Top, sides and back of a toy robot's cube head, lowered on last. Datum: middle of the head's underside; y rearward, z up, in mm.
- Base rim: z 16.5, 63.5 square, corners 11.5. Its tabs, 4.6 wide, have barbs at z 19.3: 0.55 at x ±16 behind and y −13 at the sides, 0.25 at y 13.
- Face panel: joins at y −20.5 with a 1.3 lip. Its hooks, 5 wide at z 26 and 47, stand 0.45 into the side walls near y −17; they slide up as the hood comes down.
- Chassis lugs: undersides z 47, reaching x ±24.2, y −15.4 to −10.6. They must hold the hood against 39 N each, freed only by a tool.
- Ear rings, 30 diameter at z 34, each with three 2 mm pegs at radius 12.5. Loudspeakers sound from behind them.
- An infrared receiver (940 nm) looks out at the top rear edge; its board reaches y 27.8 at z 49.
- Height limit: z 65. 60,000 a year.

This is the largest visible skin, so it is ABS with a polished cavity, a 2 mm wall and 1° of draft. The crown is slightly domed and tops out at z 61.5. The open front lets slides leave that way after forming the latches and the deeper snap pockets; the two shallow pockets at y 13 strip off the core.

The side walls can be spread by a strong pull, which would free the tabs. Two latches therefore hang from the roof and catch the chassis lugs by 0.7 mm. They are 1.25 mm thick and free over 9.15 mm, so snapping in strains them 1.5 × 1.25 × 0.7/9.15² = 1.6%. At 39 N, acting about 1.1 mm off centre, they see 39/6 + 43/1.25 = 41 MPa. That is close to yield, so I want a pull test.

Grooves up the side walls let the face's hooks slide in. Each ear has a shallow recess with a 14 mm hole and three windows for sound. A dome of 4.2 mm radius, thinned to 0.9 mm, makes the infrared window in a blue that passes 940 nm.

The model, in FreeCAD:

```python
"""Hood."""

import math
import FreeCAD as App
import Part
from FreeCAD import Vector

SIDES = (-1, 1)  # the robot's right and left
DRAFT = 0.5  # ribs, bosses and pockets
SKIN_DRAFT = 1
PLAY = 0.1  # a side, between mouldings
FREE = 0.15  # a side in a bearing, and behind a barb
LEAD_IN = 0.3
HEAD_W, HEAD_H, BAND, WALL = 63.5, 61.5, 16.5, 2
CORNER_R = 11.5
TOP_R = 10
CROWN_R = 300
SEAM_Y, LIP_L = -20.5, 1.3  # between face panel and hood
INSIDE = HEAD_W / 2 - WALL
TAB_W, TAB_H, TAB_X, TAB_Y = 4.6, 4.5, 16, 13  # snap tabs of the base; the walls that they catch bow aside
BARB, BARB_Z, CATCH_DEPTH = 0.55, BAND + 2.8, 0.7
DETENT = 0.25  # the two rear side tabs only steady the hood: their pockets strip off the core
HOOK_ZS = (26, 47)
HOOK_W = 5
HOOK_YS = (-18.2, -16.2)
BLISTER_AT, BLISTER_R, BLISTER_WALL = (25, 56.2), 4.2, 0.9  # the infrared receiver's window, on the crown's rear edge; the hood's blue is a dye that passes 940 nm
LOCK_YS, LOCK_T, LOCK_BARB, LOCK_Z, LOCK_NOSE, LOCK_ROOT_Z = (-15.4, -10.6), 1.25, 0.85, 47, 1.5, 56
EAR_Z = 34
EAR_D = 30
EAR_RECESS, EAR_GAP = 0.5, 0.7  # the sound leaves by the gap under and round the ring
PEG_D = 2
RING_PEG_R = 12.5
SOUND_D, SOUND_R, SOUND_SPOKE = 14, 9, 5.4  # a middle hole, and three windows from this radius out to the gap
CHASSIS_X = 23.6
SKIRT_Z = 17
CHASSIS_TOP = 44
MAIN_Z = 49


def slope(height, angle=DRAFT):
    """What a wall of that height loses to its draft."""
    return height * math.tan(math.radians(angle))


def about(middle, size):
    return middle - size / 2, middle + size / 2


def grown(span, by):
    return span[0] - by, span[1] + by


def sided(side, span):
    return side * span[0], side * span[1]


def level(z, xs, ys):
    """A rectangle between two x and two y."""
    (x0, x1), (y0, y1) = sorted(xs), sorted(ys)
    return Part.makePolygon([Vector(x0, y0, z), Vector(x1, y0, z), Vector(x1, y1, z), Vector(x0, y1, z), Vector(x0, y0, z)])


def upright(y, xs, zs):
    """A rectangle between two x and two z."""
    (x0, x1), (z0, z1) = sorted(xs), sorted(zs)
    return Part.makePolygon([Vector(x0, y, z0), Vector(x1, y, z0), Vector(x1, y, z1), Vector(x0, y, z1), Vector(x0, y, z0)])


def drafted(area, start, end, us, vs, angle=DRAFT):
    """A block from a level or upright rectangle at start to end, where it is smaller by its draft."""
    loss = slope(abs(end - start), angle)
    far = area(end, grown(sorted(us), -loss), grown(sorted(vs), -loss))
    return Part.makeLoft([area(start, us, vs), far], True, True)


def wall_at(z):
    """Half the width inside the hood at that height."""
    return INSIDE - slope(z - BAND, SKIN_DRAFT)


def rounded_square(half, r, z):
    c = half - r
    m = c + r * math.sqrt(0.5)
    edges = []
    for i in range(4):
        turn = App.Rotation(Vector(0, 0, 1), 90 * i)
        p1, p2, p3, p4 = [turn.multVec(Vector(x, y, z)) for x, y in ((half, -c), (half, c), (m, m), (c, half))]
        edges += [Part.LineSegment(p1, p2).toShape(), Part.Arc(p2, p3, p4).toShape()]
    return Part.Wire(edges)


def crown(inset):
    """The head above the seam, as a solid, inset from its skin."""
    half, r, loss = HEAD_W / 2 - inset, CORNER_R - inset, slope(HEAD_H, SKIN_DRAFT)
    body = Part.makeLoft([rounded_square(half, r, BAND), rounded_square(half - loss, r - loss, BAND + HEAD_H)], True, True)
    ball = Part.makeSphere(CROWN_R - inset)
    ball.Placement = App.Placement(Vector(0, 0, HEAD_H - CROWN_R), App.Rotation(Vector(1, 0, 0), 90))  # keeps the ball's seam and poles off the crown
    body = body.common(ball)
    top = [f for f in body.Faces if isinstance(f.Surface, Part.Sphere)][0]
    return body.makeFillet(TOP_R - inset, top.Edges)


def ahead(body, y):
    return body.common(Part.makeBox(2 * HEAD_W, 2 * HEAD_W, 2 * HEAD_W, Vector(-HEAD_W, y - 2 * HEAD_W, 0)))


def behind(body, y):
    return body.common(Part.makeBox(2 * HEAD_W, 2 * HEAD_W, 2 * HEAD_W, Vector(-HEAD_W, y, 0)))


def ear_placement(side):
    """On the ear's skin, with z outward and x up."""
    tilt = math.radians(SKIN_DRAFT)
    x_dir = Vector(-side * math.sin(tilt), 0, math.cos(tilt))
    z_dir = Vector(side * math.cos(tilt), 0, math.sin(tilt))
    return App.Placement(Vector(side * (wall_at(EAR_Z) + WALL), 0, EAR_Z), App.Rotation(x_dir, z_dir.cross(x_dir), z_dir, "ZXY"))


REAR_TABS = [(0, s * TAB_X, BARB) for s in SIDES]
DETENT_TABS = [(s * 90 % 360, s * TAB_Y, DETENT) for s in SIDES]
CATCH_ZS = (BARB_Z - FREE, BAND + TAB_H + 0.3)


def catch(turn, x, barb):
    """The pocket in a wall that takes a tab's barb."""
    width = TAB_W + 4 * PLAY
    pocket = Part.makeBox(width, 1 + barb - PLAY / 2, CATCH_ZS[1] - CATCH_ZS[0], Vector(about(x, width)[0], INSIDE - 1, CATCH_ZS[0]))
    return pocket.rotated(Vector(0, 0, 0), Vector(0, 0, 1), turn)


def side_catch(side):
    """The pocket of a front side tab runs out to the hood's open front."""
    length = -TAB_Y + TAB_W / 2 + 2 * PLAY - SEAM_Y + 1
    return drafted(upright, SEAM_Y - 1, SEAM_Y - 1 + length, sided(side, (INSIDE - 3, INSIDE + CATCH_DEPTH)), grown(CATCH_ZS, slope(length)))


def hook_groove(side):
    """Runs up the hood's side wall; the face panel's hooks slide in it."""
    top = HOOK_ZS[1] + HOOK_W / 2 + 0.5
    return drafted(level, BAND, top, sided(side, (INSIDE - 2, INSIDE + CATCH_DEPTH)), HOOK_YS)


def blister(r, skirt=0):
    """A ball on the crown's rear edge; the skirt draws it out downward."""
    def at(out, up):
        return Vector(0, BLISTER_AT[0] - out, BLISTER_AT[1] + up)

    low = math.radians(2 * SKIN_DRAFT)
    middle = (low + math.pi / 2) / 2
    rim_x, rim_z = r * math.cos(low), r * math.sin(low)
    arc = Part.Arc(at(0, r), at(r * math.cos(middle), r * math.sin(middle)), at(rim_x, rim_z)).toShape()
    lines = Part.makePolygon([at(rim_x, rim_z), at(rim_x + slope(skirt, 2 * SKIN_DRAFT), -skirt), at(0, -skirt), at(0, r)])
    return Part.Face(Part.Wire([arc] + lines.Edges)).revolve(at(0, 0), Vector(0, 0, 1), 360)


LOCK_POST_X = CHASSIS_X - slope(CHASSIS_TOP - SKIRT_Z)
LOCK_X = LOCK_POST_X + LOCK_BARB + FREE  # a latch's inner face


def lock_notch(side):
    """Over a latch's barb, and on out through the hood's open front."""
    rear = LOCK_YS[1] + 0.5
    return drafted(upright, rear, SEAM_Y - 1, sided(side, (LOCK_X - 2, LOCK_X)), (LOCK_Z - FREE, LOCK_ROOT_Z), -DRAFT)


def hood_lock(side):
    tip, barb = LOCK_Z - FREE - LOCK_NOSE, LOCK_X - LOCK_BARB
    latch = drafted(level, tip, HEAD_H, sided(side, (barb, LOCK_X + LOCK_T)), LOCK_YS, -DRAFT)
    latch = latch.common(crown(WALL / 2))
    nose = [e for e in latch.Edges if abs(e.CenterOfMass.z - tip) < 1e-4 and abs(e.CenterOfMass.x - side * barb) < 1e-4]
    latch = latch.makeChamfer(LOCK_BARB + LEAD_IN, nose)
    return latch.cut(lock_notch(side))


def sound_windows():
    """The openings under an ear's ring, down from z = 0."""
    depth = WALL + 1
    base, up = Vector(0, 0, -depth), Vector(0, 0, 1)
    windows = Part.makeCylinder(EAR_D / 2 + EAR_GAP - PLAY, depth, base).cut(Part.makeCylinder(SOUND_R, depth, base))
    spoke = Part.makeBox(EAR_D / 2, SOUND_SPOKE, depth, Vector(RING_PEG_R - EAR_D / 4, -SOUND_SPOKE / 2, -depth))
    peg = Part.makeCylinder(PEG_D / 2 + PLAY, depth, Vector(RING_PEG_R, 0, -depth))
    for turn in (0, 120, 240):
        windows = windows.cut(spoke.rotated(Vector(0, 0, 0), up, turn))
    windows = windows.makeFillet(0.8, [e for e in windows.Edges if e.BoundBox.ZLength > depth / 2])
    pegs = [peg.rotated(Vector(0, 0, 0), up, turn) for turn in (0, 120, 240)]
    return windows.Solids + [Part.makeCylinder(SOUND_D / 2, depth, base)] + pegs


hood = behind(crown(0), SEAM_Y)
hood = hood.fuse(blister(BLISTER_R, 1)).removeSplitter()
hood = hood.cut(crown(WALL)).cut(blister(BLISTER_R - BLISTER_WALL, HEAD_H - MAIN_Z))
for side in SIDES:
    hood = hood.fuse(hood_lock(side))
hood = hood.removeSplitter()
hood = hood.cut(ahead(crown(WALL / 2), SEAM_Y + LIP_L + PLAY))  # rebate for the face panel's lip
for place in REAR_TABS + DETENT_TABS:
    hood = hood.cut(catch(*place))
for side in SIDES:
    hood = hood.cut(side_catch(side)).cut(hook_groove(side))
for side in SIDES:
    matrix = ear_placement(side).toMatrix()
    recess = Part.makeCylinder(EAR_D / 2 + EAR_GAP, 1, Vector(0, 0, -EAR_RECESS))
    for opening in [recess] + sound_windows():
        hood = hood.cut(opening.transformed(matrix))

result = hood.removeSplitter()
Part.show(result)
```
